This part joins a robot's forearm to its tilting hand, and houses the mitre gears between them. All sizes start at the wrist centre, where the roll and tilt axes cross. On the roll axis, 415 mm back, is a reducer face with a 200 mm spigot 8 long and 28 M16 threads on a 320 circle. A bevel sleeve, which holds a gear's bearing, is screwed to the spigot's end by a 164 mm flange and reaches into this part. On the tilt axis, 105 mm to the right, is another reducer face with a 190 mm spigot 7 long, 28 M12 threads at radii of 128 and 149, and four 20 mm pin holes at 138. On the left, at −168, a 90 mm bearing cartridge enters, held by six M8 screws on a 108 circle, and a seal sleeve of 130 mm bore, 20 long, fits round it. Two mitre gears of 157 mm and two of 86 turn inside, in grease. The hand tilts ±120° and leaves a 214 mm passage for the neck. Loads are 14.7 kN m steady and 37 at peak about either axis. It must be washdown-proof. We need 100 a year.

Three faces on two crossing axes, with gears inside, call for a hollow T. I cast it in ductile iron with a core, then bore all three ends.

The gears need a 168 mm bore, and the tilting hand allows 214 mm outside. A neck of 204 mm fits between, with an 18 mm wall. There 37 kN m of twist gives 41 MPa, and 37 about the tilt axis bends it with 82, a third of what ductile iron yields at. Towards the forearm it swells to 252 mm and ends in a 452 mm flange, whose screws go in from the front.

The tilt reducer sits on a 340 mm disc, 40 mm thick. Friction of the 28 M12 screws holds 28 × 55 kN × 0.15 × 0.14 m = 32 kN m, short of the peak, so four coiled pins add 35. Only the 190 mm recess centres the reducer; the pins take up scatter in drilled holes, so no reducer has to be reamed with its body.

On the left, an 86 mm long seat guides the cartridge. The seal's sleeve is pressed onto a 130.08 mm spigot, so the iron needn't be hard.

The part in FreeCAD (millimetres):

```python
"""Wrist body."""

import math
import FreeCAD as App
import Part
from FreeCAD import Vector

FORE_L = 1500
J4_FACE = -1085
WRIST_FLANGE_D, WRIST_FLANGE_T, WRIST_PILOT, NECK_D, NECK_ROOT_D, WRIST_BORE = 452, 35, 200, 204, 252, 168
WRIST_LAND_D, WRIST_ROOM_Y = 390, -82
WRIST_LEFT, DISC_D, DISC_IN, DISC_OUT = -168, 340, 65, 105
OVAL_FLOOR = -199
CARTRIDGE_COLLAR = 4
CARTRIDGE_D = 90
PRESS = 0.08
DISC_DOWEL = (20, 60, 22)
THREADS = {4: (0.7, 4.5), 6: (1, 6.6), 8: (1.25, 9), 10: (1.5, 11), 12: (1.75, 13.5), 16: (2, 17.5), 20: (2.5, 22)}
COUNTERBORE_16 = 26
SPOT_FACES, SPOT = {8: 15, 12: 20, 16: COUNTERBORE_16, 20: 33}, 2  # under each head that bears on a cast face: diameters, and their depth


def facing(way, h=0):
    """A place on the plane across an axis at h, whose z looks along way, such as "-Y"."""
    sign, axis = (1 if way[0] == "+" else -1), way[1]
    along = Vector(*(float(axis == a) for a in "XYZ"))
    normal = along * sign
    x_dir = Vector(0, 1, 0) if axis == "X" else Vector(1, 0, 0)
    return App.Placement(along * h, App.Rotation(x_dir, normal.cross(x_dir), normal, "ZXY"))


def shift(x, y, z):
    return App.Placement(Vector(x, y, z), App.Rotation())


def polar(r, angle):
    return (r * math.cos(math.radians(angle)), r * math.sin(math.radians(angle)))


def evenly(count, start=0):
    return [start + 360 * k / count for k in range(count)]


def circle_of(place, r, angles):
    return [place * shift(*polar(r, a), 0) for a in angles]


def outline(points):
    """A face in the XZ plane from corners (r, z) or (r, z, radius)."""
    corners, ends = [Vector(p[0], 0, p[1]) for p in points], []
    for k, p in enumerate(points):
        here = corners[k]
        if len(p) < 3:
            ends.append([here])
            continue
        a = (corners[k - 1] - here).normalize()
        b = (corners[(k + 1) % len(points)] - here).normalize()
        half = a.getAngle(b) / 2
        ends.append([here + a * (p[2] / math.tan(half)),
                     here + (a + b).normalize() * (p[2] / math.sin(half) - p[2]),
                     here + b * (p[2] / math.tan(half))])
    edges = []
    for e, f in zip(ends, ends[1:] + ends[:1]):
        if len(e) == 3:
            edges.append(Part.Arc(*e).toShape())
        edges.append(Part.makeLine(e[-1], f[0]))
    return Part.Face(Part.Wire(edges))


def turned(profile, place):
    """A solid of revolution about the place's z from corners (r, z) or (r, z, radius)."""
    solid = outline(profile).revolve(Vector(0, 0, 0), Vector(0, 0, 1), 360)
    solid.Placement = place
    return solid


def seat(place, d, depth):
    """A bored seat with a lead-in."""
    r = d / 2
    return turned([(0, -depth), (r, -depth), (r, -1), (r + 1, 0), (r + 1, 1), (0, 1)], place)


def hole(place, d, depth, tap=0, thread=0, flat=False):
    """A hole as its drill and tap leave it."""
    r, top = d / 2, 0.5
    mouth = [(tap / 2, top), (tap / 2, -thread), (r, -thread)] if tap else [(r, top)]
    return turned([(0, top), *mouth, (r, -depth), (0, -depth - 0.6 * r * (not flat))], place)


def tapped(places, m, thread, depth=None):
    """Holes with a thread of that depth, drilled two and a half pitches deeper unless depth is given."""
    pitch = THREADS[m][0]
    d = round(m - pitch - 0.01, 1) + 0.1 * (m == 8)
    return [hole(p, d, depth or thread + math.ceil(2.5 * pitch), m, thread) for p in places]


def ports(places, depth):
    """Grease ways, tapped at their mouths for a plug or nipple. A plug tightens on the thread's end, and can't pass the way behind it."""
    return tapped(places, 10, 12, depth)


def spot_faces(places, m, above=2 * SPOT):
    """Flat seats at the places, sunk from so far above them."""
    return [hole(p * shift(0, 0, above), SPOT_FACES[m], above, flat=True) for p in places]


FLIP = App.Placement(Vector(0, 0, 0), App.Rotation(Vector(1, 0, 0), 180))


def clearance_from_below(places, m, grip):
    return [hole(p * shift(0, 0, -grip) * FLIP, THREADS[m][1], grip + 2 * SPOT) for p in places]


RIGHT = facing("+Y")  # z looks outward along the tilt axis
WRIST_FACE = J4_FACE + FORE_L
WRIST_GRIP = WRIST_FLANGE_T - SPOT
WRIST_SCREWS = circle_of(facing("-X", WRIST_FACE - WRIST_GRIP), 160, [a + 10.5 * k for a in (48, 132, 228, 312) for k in range(-3, 4)])
CARTRIDGE_TOP = CARTRIDGE_COLLAR - OVAL_FLOOR
CARTRIDGE_SINK = 9
CARTRIDGE_SCREW_L, CARTRIDGE_GRIP = 40, CARTRIDGE_TOP - CARTRIDGE_SINK + WRIST_LEFT
CARTRIDGE_SCREWS = circle_of(facing("-Y", WRIST_LEFT), 54, evenly(6, 30))
CARTRIDGE_THREAD = math.ceil(CARTRIDGE_SCREW_L - CARTRIDGE_GRIP) + math.ceil(2 * THREADS[8][0])
DISC_GRIP = DISC_OUT - DISC_IN - SPOT
DISC_SCREWS = [p for a in (78, 132, 228, 282) for r, ks in ((128, (-9.5, 0, 9.5)), (149, (-12, -4, 4, 12)))
               for p in circle_of(facing("-Y", DISC_IN + SPOT), r, [a + k for k in ks])]
DISC_DOWELS = circle_of(facing("-Y", DISC_OUT), 138, (105, 155, 205, 255))  # with the screws' friction they hold 67 kN m, against the tilt axis's peak of 37
WRIST_PLUGS = [facing("-Z", -NECK_D / 2 - 4), facing("+Z", NECK_D / 2 + 4)]

J5_PILOT, SEAL_SPIGOT, SEAL_SPIGOT_L = 190, 130 + PRESS, 21
BEVEL_ROOM_D, BEVEL_ROOM_L = WRIST_BORE + 8, 32  # bored round the bevel sleeve's flange


def wrist_body_casting():
    flange = WRIST_FACE - WRIST_FLANGE_T
    neck = turned([(0, 0), (NECK_D / 2, 0), (NECK_D / 2, 210, 300), (NECK_ROOT_D / 2, flange + 5), (0, flange + 5)], facing("+X"))
    wrist_flange = turned([(0, flange), (186, flange, 10), (WRIST_FLANGE_D / 2, flange + 14, 8), (WRIST_FLANGE_D / 2, WRIST_FACE - 2),
                           (WRIST_LAND_D / 2, WRIST_FACE - 2), (WRIST_LAND_D / 2, WRIST_FACE), (0, WRIST_FACE)], facing("+X"))
    spigot, root = SEAL_SPIGOT / 2, WRIST_LEFT + SEAL_SPIGOT_L
    hub = turned([(0, WRIST_LEFT), (spigot - 1, WRIST_LEFT), (spigot, WRIST_LEFT + 1), (spigot, root), (82, root), (90, -110, 60),
                  (NECK_D / 2 + 4, -70, 60), (NECK_D / 2 + 4, DISC_IN, 6),
                  (DISC_D / 2, DISC_IN, 5), (DISC_D / 2, DISC_OUT), (0, DISC_OUT)], RIGHT)
    casting = neck.fuse(wrist_flange).fuse(hub).removeSplitter()
    for tool in (
        turned([(0, WRIST_ROOM_Y), (WRIST_BORE / 2 + 2, WRIST_ROOM_Y, 30), (WRIST_BORE / 2 + 2, DISC_OUT + 10), (0, DISC_OUT + 10)], RIGHT),
        Part.makeCylinder(WRIST_BORE / 2, WRIST_FACE + 10, Vector(0, 0, 0), Vector(1, 0, 0)),
        seat(facing("-Y", WRIST_LEFT), CARTRIDGE_D, WRIST_ROOM_Y - WRIST_LEFT + 1),
        seat(facing("+X", WRIST_FACE), WRIST_PILOT, 10),
        Part.makeCylinder(BEVEL_ROOM_D / 2, BEVEL_ROOM_L, Vector(WRIST_FACE - BEVEL_ROOM_L, 0, 0), Vector(1, 0, 0)),
        seat(facing("+Y", DISC_OUT), J5_PILOT, 8),
    ):
        casting = casting.cut(tool)
    return casting.removeSplitter()


WRIST_BODY_HOLES = [*clearance_from_below(WRIST_SCREWS, 16, WRIST_GRIP), *clearance_from_below(DISC_SCREWS, 12, DISC_GRIP), *ports(WRIST_PLUGS, 28),
                    *tapped(CARTRIDGE_SCREWS, 8, CARTRIDGE_THREAD), *(hole(p * FLIP, DISC_DOWEL[0], DISC_OUT - DISC_IN + SPOT) for p in DISC_DOWELS)]
WRIST_BODY_SEATS = [*spot_faces(WRIST_SCREWS, 16), *spot_faces(DISC_SCREWS, 12)]

result = wrist_body_casting().cut(WRIST_BODY_SEATS).cut(WRIST_BODY_HOLES)
Part.show(result)
```
